The fingers of an apple gripper stand on a central post, and four sliders run along its four sides to work them.

What the post must do, measured from its rear end and its axis:
- Reach from the housing's plate at 0 to the finger head at 111 mm. Both are printed and can be shaped to suit the post.
- Guide one slider on each side over 24.5 mm of travel. Each presses inward with up to 39 N in steady work, 118 N at stall. The sliders, too, will follow the chosen section.
- Take radial M3 screws on all four sides, 5 mm from each end.
- Pass four flat cables, about 4.5 mm wide, along the middle.
- Stay within 40 mm square, as the links move outside that.
- Carry 0.3 kg, 70 mm beyond the far end, with little sag, in dew and dust.

We need 10 a year.

A stock 30 x 30 mm slot profile in aluminium 6063 already has what is asked: four straight tracks at 90 degrees, a stiff section and a hole down the middle. Milling four T-slots from solid bar would cost far more for ten pieces, and printed nylon would sag more. The anodised surface suits sliding nylon and stands dew.

The profile is sawn and its ends are milled square to 111 mm, because the end faces set the direction of the fingers. The 6.8 mm bore passes the cables.

The only other work is eight M3 holes, 5 mm from the ends, through the slot floors. The floor is 6 - 3.4 = 2.6 mm thick, which gives five threads. The screws go in through the slots' open mouths, so the outer faces stay uncut.

CAD program (build123d, mm):

```python
"""Column."""

import math
from build123d import *

COLUMN, COLUMN_L, COLUMN_EDGE, COLUMN_BORE, CORNER_AT, CORNER_HOLE = 30, 111, 2, 6.8, 11.6, 4.2
SLOT_W, SLOT_LIP, SLOT_ROOM, SLOT_WALL, SLOT_FLOOR = 8.2, 2.2, 16.5, 2.5, 6
TONGUE_SCREW = 5
CENTRED_HIGH = (Align.CENTER, Align.CENTER, Align.MAX)
CHAINS = [Rot(90 * k, 0, 0) for k in range(4)]


def t_slot(play=0.0, top=COLUMN / 2):
    """Outline of the column's upper slot, or of what fits it with that play."""
    lip = COLUMN / 2 - SLOT_LIP
    knee, slant = lip - SLOT_WALL, play * math.tan(math.radians(22.5))
    half = [(SLOT_W / 2 - play, top), (SLOT_W / 2 - play, lip - play), (SLOT_ROOM / 2 - play, lip - play),
            (SLOT_ROOM / 2 - play, knee + slant), (SLOT_ROOM / 2 - knee + SLOT_FLOOR - slant, SLOT_FLOOR + play)]
    return [(-y, z) for y, z in half] + half[::-1]


def column_section():
    with BuildSketch() as section:
        RectangleRounded(COLUMN, COLUMN, COLUMN_EDGE)
        with PolarLocations(0, 4):
            Polygon(*t_slot(), align=None, mode=Mode.SUBTRACT)
        Circle(COLUMN_BORE / 2, mode=Mode.SUBTRACT)
        with GridLocations(2 * CORNER_AT, 2 * CORNER_AT, 2, 2):
            Circle(CORNER_HOLE / 2, mode=Mode.SUBTRACT)
    return section.sketch


COLUMN_TAPS = [chain * Pos(x, 0, SLOT_FLOOR) for x in (TONGUE_SCREW, COLUMN_L - TONGUE_SCREW) for chain in CHAINS]

with BuildPart() as column:
    extrude(Plane.YZ * column_section(), amount=COLUMN_L, dir=(1, 0, 0))
    with Locations(*COLUMN_TAPS):
        Cylinder(1.5, SLOT_FLOOR - 2, align=CENTRED_HIGH, mode=Mode.SUBTRACT)  # M3

result = column.part
```
